- Holds a small board camera square behind a pane in a robot's front panel.
- Datum: the panel's back on the lens axis, z = 0, depth counted inward.
- The pane is 30 mm in diameter and, with its tape, reaches a depth of 3.8 mm.
- Panel studs: M3 at x ±31, standing out 6.5 mm.
- Camera: board 32 mm square, four 2.3 mm holes 28 mm apart, on 2 mm spacers. From the spacers' front the lens reaches 15.5 mm forward. Its holder is 15 mm square with ears 22 mm across. Screws: M2 x 6, from behind.
- The lens must come close to the pane without touching it.
- Mass 18 g; vibration from paving; dry.
- 60 made yearly.

Lens and pane fix the depth: 15.5 + 3.8 = 19.3 mm. A hat section 20 mm deep leaves 0.7 mm between them, close enough to keep reflections out.

The hat's back is 44 x 36 mm. Between its legs there are 40 mm, so the 30 mm pane fits inside. The ears lie on the panel and reach the studs at ±31 mm, far enough out for the nuts to clear the bends. A 24 mm opening lets lens, holder and its 22 mm ears through while the board stays behind; a rectangular notch widens it at one side.

Laser-cut 5052-H32 is bent four times. I use 2 mm because the M2 threads are cut straight into it: at 0.4 mm pitch that gives five turns, enough for 18 g. The four holes are drilled and tapped in a jig. Indoors in the head it needs no coating, only tumbling.

CAD program (CadQuery, mm):

```python
"""Camera bracket. Hat section: the ears lie on the panel at z = 0, the camera's board behind its back. Depth runs inward, toward -z."""

import cadquery as cq

T_BODY = 2
CLEAR = {3: 3.4, 4: 4.5, 5: 5.5, 6: 6.6, 8: 9, 10: 11}  # clearance holes
HAT_W, HAT_L, HAT_H, HAT_EAR, HAT_STUD, HAT_OPENING = 44, 36, 20, 17, 31, 24
CAMERA_PITCH = 28

side = HAT_W / 2
tip = side + HAT_EAR
inner, outer = T_BODY, 2 * T_BODY  # bend radii

# Half of the hat section, from the middle of the back to the tip of the ear
half = (
    cq.Workplane("XZ")
    .moveTo(0, -HAT_H)
    .lineTo(side - outer, -HAT_H)
    .tangentArcPoint((side, -HAT_H + outer), relative=False)
    .lineTo(side, -T_BODY - inner)
    .tangentArcPoint((side + inner, -T_BODY), relative=False)
    .lineTo(tip, -T_BODY)
    .lineTo(tip, 0)
    .lineTo(side + inner, 0)
    .tangentArcPoint((side - T_BODY, -outer), relative=False)
    .lineTo(side - T_BODY, -HAT_H + outer)
    .tangentArcPoint((side - outer, -HAT_H + T_BODY), relative=False)
    .lineTo(0, -HAT_H + T_BODY)
    .close()
    .extrude(HAT_L / 2, both=True)
)
bracket = half.union(half.mirror("YZ")).edges("|Z and (<X or >X)").fillet(5)

# Openings in the back
back = cq.Workplane("XY", origin=(0, 0, -HAT_H))
opening = back.circle(HAT_OPENING / 2).extrude(T_BODY)
window = (
    cq.Workplane("XY", origin=(0, -6, -HAT_H))
    .rect(18, 13)
    .extrude(T_BODY)
    .edges("|Z")
    .fillet(2)
)
camera_holes = back.rarray(CAMERA_PITCH, CAMERA_PITCH, 2, 2).circle(2 / 2).extrude(T_BODY)

# Stud holes in the ears
stud_holes = (
    cq.Workplane("XY")
    .pushPoints([(-HAT_STUD, 0), (HAT_STUD, 0)])
    .circle(CLEAR[3] / 2)
    .extrude(-T_BODY)
)

result = bracket.cut(opening).cut(window).cut(camera_holes).cut(stud_holes)
```
